Installers need somewhere to tuck field cables, about 5 mm thick, along the front of a door drive. Design a clip that goes on and comes off by hand, with no holes in the housing.

Seen from the end, take the axis of the housing's front bulge as zero. The bulge has a radius of 23 mm. Flat top and bottom faces lie 39 mm above and below. Each ends at the front in a rim, from about 9 to 5.5 mm in front of the axis, with a recess 6 mm deep behind it. Apart from small openings in the bulge, the section is constant where the clip sits.

The only loads are the cables' weight and an occasional tug. Indoors, up to 45 C. 3,000 a year.

The two rims face away from each other, so one springy band can grip both. It runs from the top rim round the front to the bottom rim, and ends each side in a square hook about 3.1 mm deep from the arm's inner face, within the 6 mm recess. A sloping lead-in past each hook lets a push snap it on.

At mid-height the band dips back and presses on the bulge, while the arms press on the rims, so the clip does not rattle. Above and below the dip it stands well off the housing wall, and the cables pass through these two pockets.

PA6-GF30 is stiff enough for a thin band, 1.6 mm thick and 19 mm wide. The same profile runs across the whole width, so a plain two-part cavity moulds it without slides. From the parting line at the middle, 0.6 degrees of draft thins the edges to 1.4 mm.

CAD program (CadQuery, mm):

```python
"""Cable clip, seen from the end: x runs to the rear and y up, with the axis of the housing's bulge at x = -44, y = 0."""

import math
import cadquery as cq

CLIP_W = 19
CLIP_T = 1.6


def tan(degrees):
    return math.tan(math.radians(degrees))


def outline(points, z):
    """A closed wire at height z through (x, y) or (x, y, radius), with sharp first and last points."""
    sketch = cq.Workplane("XY", origin=(0, 0, z)).moveTo(*points[0][:2])
    for before, here, after in zip(points, points[1:], points[2:] + points[:1]):
        if len(here) == 2:
            sketch = sketch.lineTo(*here)
            continue
        p, radius = cq.Vector(*here[:2]), here[2]
        u = (cq.Vector(*before[:2]) - p).normalized()
        v = (cq.Vector(*after[:2]) - p).normalized()
        half = u.getAngle(v) / 2
        start = p + u * (radius / math.tan(half))
        middle = p + (u + v).normalized() * (radius / math.sin(half) - radius)
        end = p + v * (radius / math.tan(half))
        sketch = sketch.lineTo(start.x, start.y).threePointArc((middle.x, middle.y), (end.x, end.y))
    return sketch.close().val()


def strip(path, thickness):
    """The outline of a band along a middle line of (x, y) and (x, y, radius)."""
    sides = ([], [])
    for k, (x, y, *radius) in enumerate(path):
        p = cq.Vector(x, y)
        ways = [(p - cq.Vector(*path[k - 1][:2])).normalized()] * (k > 0) + [(cq.Vector(*q[:2]) - p).normalized() for q in path[k + 1:k + 2]]
        along = (ways[0] + ways[-1]).normalized()
        out = cq.Vector(-along.y, along.x) * (thickness / 2 / along.dot(ways[0]))
        left = math.copysign(thickness / 2, ways[0].cross(ways[-1]).z)
        for side, way in zip(sides, (1, -1)):
            side.append((x + way * out.x, y + way * out.y, *(r - way * left for r in radius)))
    return sides[0] + sides[1][::-1]


CLIP_ARM = [(-41, 42.4), (-48.5, 34.4, 1.2), (-48.5, 39.35, 1.2), (-60, 39.4, 14), (-73, 25, 16), (-70.5, 11, 20)]
CLIP_PATH = [*CLIP_ARM, (-66.9, 0, 14), *((y, -z, *r) for y, z, *r in CLIP_ARM[::-1])]

edge = CLIP_T - CLIP_W * tan(0.6)
sections = [outline(strip(CLIP_PATH, t), z) for t, z in ((edge, -CLIP_W / 2), (CLIP_T, 0), (edge, CLIP_W / 2))]

result = cq.Workplane(obj=cq.Solid.makeLoft(sections, True)).clean()
```
